- The visible first link of a prosthetic finger; it turns 90° at the knuckle.
- Datum: knuckle axis; x to the middle joint, y to the palm.
- Knuckle: 3 mm pin, 15 mm between its heads, through a fork 9 mm wide and 8.5 mm in radius.
- Middle joint at x 39: 2.5 mm pin, 11.8 mm between heads, through a tongue 8 mm wide. It pushes toward the knuckle with up to 300 N.
- Drive: a 1.52 mm link on a 2 x 12 mm pin, 8 mm from the knuckle at 45° toward the palm. The pin turns in this part; the link pulls with up to 580 N.
- A rod with a 5.6 mm spring round it runs through the inside. Its 2 x 8 mm pin sits in the fork, 5.7 mm from the knuckle at 36° toward the back, and is pressed in through a window in this part. The spring presses with 11 N at x 11.8, y -2.1.
- Sideways load: 44 N at the middle joint.
- A glued insert closes the back from about x 12 to x 33.
- The next finger is 18.8 mm away, centre to centre.
- Gloss black, sweat-proof, light. 800 a year.

This is a hollow shell with slits for fork, link, rod and tongue. Milling it would take many set-ups. At 800 a year a small mould pays, and PA6 with 30% glass has the stiffness.

The inner hollows open along one slanted line, 137.5° from the finger's axis, so two opposed slides form them with 0.6° of draft. The pin holes are cut afterwards in a jig, because moulded holes wouldn't line up well enough.

The outside is 17.4 mm wide, 1.4 mm short of the pitch. A 9.5 mm notch clears the fork and leaves cheeks of 2.75 mm. The knuckle pin passes the link's 580 N and the middle joint's 300 N to them: 440 / (3 × 2.75) = 53 MPa each. The sideways load adds 44 × 39 / 12.25 = 140 N, or 17 MPa.

The crank pin sits in a boss of 4 mm radius with a 2.05 mm bore. Over 9.8 mm of length it bears 30 MPa. With the finger open the link pulls against 3 mm of wall on the knuckle's side. In a fist it pulls toward the palm, where the outside of the part leaves only 1.6 mm, and 0.6 mm at the pin's end: 1.4 mm on average. Even the full 580 N would shear that at 580 / (2 × 9.8 × 1.4) = 21 MPa, under half of what moist PA6-GF30 bears.

The model, in CadQuery:

```python
"""First segment."""

import math
import cadquery as cq

X, Y = cq.Vector(1, 0, 0), cq.Vector(0, 1, 0)


def polar(radius, angle):
    return cq.Vector(radius * math.cos(math.radians(angle)), radius * math.sin(math.radians(angle)))


DOWEL = 2
SEGMENT = 39  # knuckle to middle joint
ROD_ROOT = polar(5.7, -36)
CRANK, CRANK_BOSS = polar(8, 45), 4  # the boss has 3 mm of wall on the knuckle's side against the link's 580 N, and less toward the palm
CRANK_PIN_END = -5.8
CRANK_BORE = 2.05
SPRING_SEAT, SPRING_AIM = cq.Vector(11.8, -2.1), 15.7  # where the return spring bears on this part, and the angle at which it faces
SPRING_D = 5.6
KNUCKLE_PIN, KNUCKLE_SPAN, KNUCKLE_HEAD = 3, 15, 4
MIDDLE_PIN, MIDDLE_SPAN, MIDDLE_HEAD = 2.5, 11.8, 3.3
FORK = 9
FORK_R = 8.5
NOTCH, NOTCH_ANGLE, NOTCH_CORNER = 9.5, -131, 3
TONGUE_GAP = 8.3
HOLLOW, CRANK_SLIT = 8.5, 2.2  # widths inside the first segment
HOOD_END, BOSS_FOOT = cq.Vector(12.6, -7.2), CRANK + polar(CRANK_BOSS, 224)
ROOF_END, WEB = cq.Vector(21, 5.5), cq.Vector(31.7, -3.7)
DRAFT, CORE_PULL = 0.6, 137.5
PIN_WINDOW = (67, 35)  # bends between which the rod's pin goes in from the little-finger side
SEGMENT_ROWS = [
    (-10.2, -10.2, 9.2, -8.7, 8.7, 3.6, 3.6, 0),
    (0, -10.2, 9.2, -8.7, 8.7, 3.6, 3.6, 0),
    (10, -9.9, 7.3, -8.4, 8.4, 3.2, 3.2, -1),
    (20, -8.1, 5.4, -7.8, 7.8, 3, 3.2, -1),
    (30, -6.2, 4.7, -7.2, 7.2, 3.2, 3.6, -0.5),
    (39, -4.5, 4.4, -6.9, 6.9, 4.5, 4.5, 0),
    (43.5, -4.5, 4.4, -6.9, 6.9, 4.5, 4.5, 0),
]
SCOOP = [(8.6, -12), (13.6, -4.9, 5), (31.5, -3.4, 3), (36.8, -8), (36.8, -12)]


def arc_slot(plane, radius, first, last, width):
    """A round-ended slot along an arc about the plane's origin, anticlockwise from the first angle to the last."""
    middle, outer, inner = (first + last) / 2, radius + width / 2, radius - width / 2
    start = polar(outer, first)
    return (
        plane.moveTo(start.x, start.y)
        .threePointArc(polar(outer, middle), polar(outer, last))
        .threePointArc(polar(radius, last) + polar(width / 2, last + 90), polar(inner, last))
        .threePointArc(polar(inner, middle), polar(inner, first))
        .threePointArc(polar(radius, first) + polar(width / 2, first + 270), start)
        .close()
    )


def heading(v):
    return math.degrees(math.atan2(v.y, v.x))


def polygon(corners):
    return cq.Workplane("XY").polyline(corners).close()


def pin_hole(x, d, width):
    """A reamed hole along Z through a piece of that width."""
    return cq.Workplane("XY", origin=(x, 0, -width / 2)).circle(d / 2).extrude(width)


def blend(rows, x):
    """The row at x, on curves that pass through the given rows and never overshoot them."""
    k = min(max(sum(r[0] <= x for r in rows) - 1, 0), len(rows) - 2)
    h = rows[k + 1][0] - rows[k][0]
    t, out = (x - rows[k][0]) / h, []
    for i in range(1, len(rows[0])):
        before, here, after = (
            (rows[j + 1][i] - rows[j][i]) / (rows[j + 1][0] - rows[j][0])
            for j in (max(k - 1, 0), k, min(k + 1, len(rows) - 2))
        )
        p, q = (2 * rate * here / (rate + here) if rate * here > 0 else 0 for rate in (before, after))
        out.append(
            (1 + 2 * t) * (1 - t) ** 2 * rows[k][i]
            + t * (1 - t) ** 2 * h * p
            + t * t * (3 - 2 * t) * rows[k + 1][i]
            + t * t * (t - 1) * h * q
        )
    return out


def steps(start, end, count):
    return [start + (end - start) * k / count for k in range(count + 1)]


def around(count):
    return steps(0, 360, count)[:-1]


def skin_point(rows, x, angle, nose, tail):
    """A point of the smooth surface through rows; nose and tail are the lengths over which its ends close."""
    y0, y1, z0, z1, low, high, mid = blend(rows, x)
    c, s = math.cos(math.radians(angle)), math.sin(math.radians(angle))
    n = high if c > 0 else low
    reach = (abs(c) ** n + abs(s) ** n) ** (-1 / n)
    into = max(1 - (x - rows[0][0]) / nose, 1 - (rows[-1][0] - x) / tail, 0)
    deep, wide = math.sqrt(1 - into**2), (1 - into**low) ** (1 / low)
    return cq.Vector(
        x,
        mid + c * reach * deep * (y1 - mid if c > 0 else mid - y0),
        (z0 + z1) / 2 + s * reach * wide * (z1 - z0) / 2,
    )


def hoop(points):
    edge = cq.Edge.makeSpline(points, periodic=True, parameters=list(range(len(points) + 1)))
    return cq.Wire.assembleEdges([edge])


def segment_form(count=12, points=32):
    nose, tail = -SEGMENT_ROWS[0][0], SEGMENT_ROWS[-1][0] - SEGMENT
    closing = [math.sin(math.radians(a)) for a in (18, 35, 51, 66, 80)]
    xs = [-nose * c for c in closing[::-1]] + steps(0, SEGMENT, count) + [SEGMENT + tail * c for c in closing]
    hoops = [hoop([skin_point(SEGMENT_ROWS, x, a, nose, tail) for a in around(points)]) for x in xs]
    return cq.Workplane(obj=cq.Solid.makeLoft(hoops))


def drafted(outline, width, pull, at):
    """A slab of that width at a point, which widens toward the angle at which its core is pulled."""
    half = lambda s: width / 2 + s * math.tan(math.radians(DRAFT))
    wedge = (
        cq.Workplane("XZ", origin=(0, 60, 0))
        .polyline([(-40, half(-40)), (40, half(40)), (40, -half(40)), (-40, -half(-40))])
        .close()
        .extrude(120)
        .rotate((0, 0, 0), (0, 0, 1), pull)
        .translate(at)
    )
    return outline.extrude(2 * width).translate((0, 0, -width)).intersect(wedge)


def palm_side_rooms():
    """For the base's fork under the hood, the bite out of the hood, the link, and the tip's tongue."""
    room, out, crown = FORK_R + 0.3, polar(14, CORE_PULL), cq.Vector(CRANK.x, 12)
    behind = polar(1.5 * room, NOTCH_ANGLE)
    start = polar(room, NOTCH_ANGLE)
    fork = (
        cq.Workplane("XY")
        .moveTo(start.x, start.y)
        .threePointArc(polar(room, (NOTCH_ANGLE - 60) / 2), polar(room, -60))
        .lineTo(HOOD_END.x, HOOD_END.y)
        .lineTo(BOSS_FOOT.x, BOSS_FOOT.y)
        .threePointArc(CRANK - X * CRANK_BOSS, CRANK + Y * CRANK_BOSS)
        .lineTo(crown.x, crown.y)
        .lineTo(crown.x + out.x, crown.y + out.y)
        .lineTo(behind.x + out.x, behind.y + out.y)
        .lineTo(behind.x, behind.y)
        .close()
    )
    bite = (
        cq.Workplane("YZ", origin=(5, 0, 0))
        .rect(NOTCH, NOTCH - 0.2)
        .extrude(8)
        .edges("|X")
        .fillet(NOTCH_CORNER)
        .rotate((0, 0, 0), (0, 0, 1), NOTCH_ANGLE - 10)
    )
    link = polygon([(1, 1), (room, 1), (room, 11), (1, 11)])
    tongue = polygon([
        (ROOF_END.x - 3.3, 8.2),
        (WEB.x, WEB.y - 0.1),
        (WEB.x, -2),
        (SEGMENT - 4.7, -2),
        (SEGMENT + 2.2, -8),
        (SEGMENT + 8, -8),
        (SEGMENT + 8, 8.2),
    ])
    return [
        drafted(fork, NOTCH, CORE_PULL, (0, 0, 0)),
        bite,
        drafted(link, CRANK_SLIT, CORE_PULL, CRANK),
        drafted(tongue, TONGUE_GAP, CORE_PULL, (SEGMENT, 0, 0)),
    ]


def segment_hollows():
    """For the spring, cored on over its seat toward the crank's boss, and the slit through the seat for the rod; they open under the insert."""
    low, rim, high = (SPRING_SEAT + polar(reach, SPRING_AIM + 90) for reach in (-5, SPRING_D / 2, 6.5))
    hollow = [
        high - X * 1.2,
        rim + polar(3.6, CORE_PULL - 1),
        rim,
        low,
        HOOD_END - X * 0.2,
        (17, -11),
        (38, -9.4),
        WEB,
        ROOF_END,
        ROOF_END - Y * 1.9,
    ]
    slit = [BOSS_FOOT - X, HOOD_END - X * 0.2, (16, 0), (12, 4), high - Y * 0.1, (6, 3.5), (4.5, 3.5)]
    return [
        drafted(polygon(corners), width, CORE_PULL + 180, CRANK)
        for corners, width in ((hollow, HOLLOW), (slit, CRANK_SLIT))
    ]


def side_rooms():
    """For the heads of both pivots, and the window through which the rod's pin goes in."""
    heads = [
        cq.Workplane("XY", origin=(x, 0, way * span / 2)).circle((head + 0.3) / 2).extrude(way * 3)
        for x, span, head in ((0, KNUCKLE_SPAN, KNUCKLE_HEAD), (SEGMENT, MIDDLE_SPAN, MIDDLE_HEAD))
        for way in (1, -1)
    ]
    first, last = (heading(ROD_ROOT) - bend for bend in PIN_WINDOW)
    plane = cq.Workplane("XY", origin=(0, 0, FORK / 2))
    window = arc_slot(plane, ROD_ROOT.Length, first, last, DOWEL + 0.5).extrude(10 - FORK / 2)
    return [*heads, window]


def segment_holes():
    r = CRANK_BORE / 2
    point = r / math.tan(math.radians(118 / 2))
    crank = (
        cq.Workplane("XZ", origin=(CRANK.x, CRANK.y, 0))
        .polyline([(0, 8.5), (r, 8.5), (r, CRANK_PIN_END), (0, CRANK_PIN_END - point)])
        .close()
        .revolve(360, (0, 0, 0), (0, 1, 0))
    )
    return [pin_hole(0, KNUCKLE_PIN, KNUCKLE_SPAN), pin_hole(SEGMENT, MIDDLE_PIN, MIDDLE_SPAN), crank]


def scoop():
    body = cq.Workplane("XY", origin=(0, 0, -10)).polyline([c[:2] for c in SCOOP]).close().extrude(20)
    for x, y, radius in (c for c in SCOOP if len(c) > 2):
        body = body.edges(cq.selectors.NearestToPointSelector((x, y, 0))).fillet(radius)
    return body


part = segment_form().cut(scoop())
for room in palm_side_rooms() + segment_hollows() + side_rooms() + segment_holes():
    part = part.cut(room)

result = part
```
